The steered barrel of a knife head runs on two ball bearings on a fixed stainless spindle. A nut at the spindle's lower end clamps their inner rings and carries the cutting reaction.
- Datum: the lower face of the lower bearing, 20 x 32 x 7 mm.
- Spindle thread M20 x 1, ending 5 mm below the datum.
- Contact allowed on the inner ring only, up to 23.8 mm diameter; seal and outer ring turn.
- The barrel round it has a 28 mm bore and turns.
- Tightened to 20 N m from below with a tube spanner, and removable for bearing changes.
- Axial load 500 N in work, 1.5 kN in a jam, with vibration.
- Light oil and some lint.
- 300 a year.

20 N m on an M20 thread clamps with about 20 / (0.2 x 0.02) = 5 kN, well above the 1.5 kN of a jam, so the rings stay tight as long as the nut does not turn back. Vibration could turn it, so I have its thread degreased and set with a removable grade of thread locker.

Only 5 mm of spindle is left, and the nut is 4.5 mm high. A hexagon would waste the 28 mm bore, so I make a round nut of 27 mm with four slots in its lower face, 3 mm wide and 1.2 mm deep. At full torque each slot takes about 425 N on 4 mm², roughly 100 MPa. C45 steel stands that over repeated services.

A nose 23.5 mm across and 0.5 mm high meets the inner ring and keeps the rest of the nut off the turning parts. The nut is turned and threaded from bar, so nose and thread can be cut square to each other. The slots are milled and the nut is blackened.

The part in build123d (millimetres):

```python
"""Lower neck nut. z = 0 is the nose's face, on the bearing's lower face; z points down the spindle, so the nut's slotted lower face is on top here."""

from build123d import *

NECK_BEARING = (20, 32, 7)  # 6804
WELL_D = 32
NUT_H, NUT_SLOT, NUT_SLOT_DEEP = 4.5, 3, 1.2  # ring nuts, tightened to 20 N m with a tube spanner
LOWER_NUT = [(23.5, 0), (23.5, 0.5), (27, 0.5, 0.3), (27, NUT_H, 0.3)], [(NECK_BEARING[0], 0, 0.3), (NECK_BEARING[0], NUT_H, 0.3)]  # its nose meets the inner ring only
DOWN = (Align.CENTER, Align.CENTER, Align.MAX)


def half_section(outside, inside=()):
    """The section to revolve, from an outer and an inner outline that both run upward."""
    ends = [] if inside and inside[-1][1] == outside[-1][1] else [(0, outside[-1][1])] + [(0, (inside or outside[:1])[-1][1])]
    points = [*outside, *ends, *inside[::-1]]
    with BuildSketch(Plane.XZ) as section:
        Polygon(*[(p[0] / 2, p[1]) for p in points], align=None)
        for d, z, size in (p for p in points if len(p) == 3):
            corner = section.vertices().sort_by_distance((d / 2, z, 0))[0]
            chamfer(corner, size) if size > 0 else fillet(corner, -size)
    return section.sketch


outline = LOWER_NUT

with BuildPart() as nut:
    revolve(half_section(*outline), Axis.Z)
    with Locations((0, 0, NUT_H)), PolarLocations(0, 2, 0, 180):
        Box(WELL_D, NUT_SLOT, NUT_SLOT_DEEP, align=DOWN, mode=Mode.SUBTRACT)

result = nut.part
```
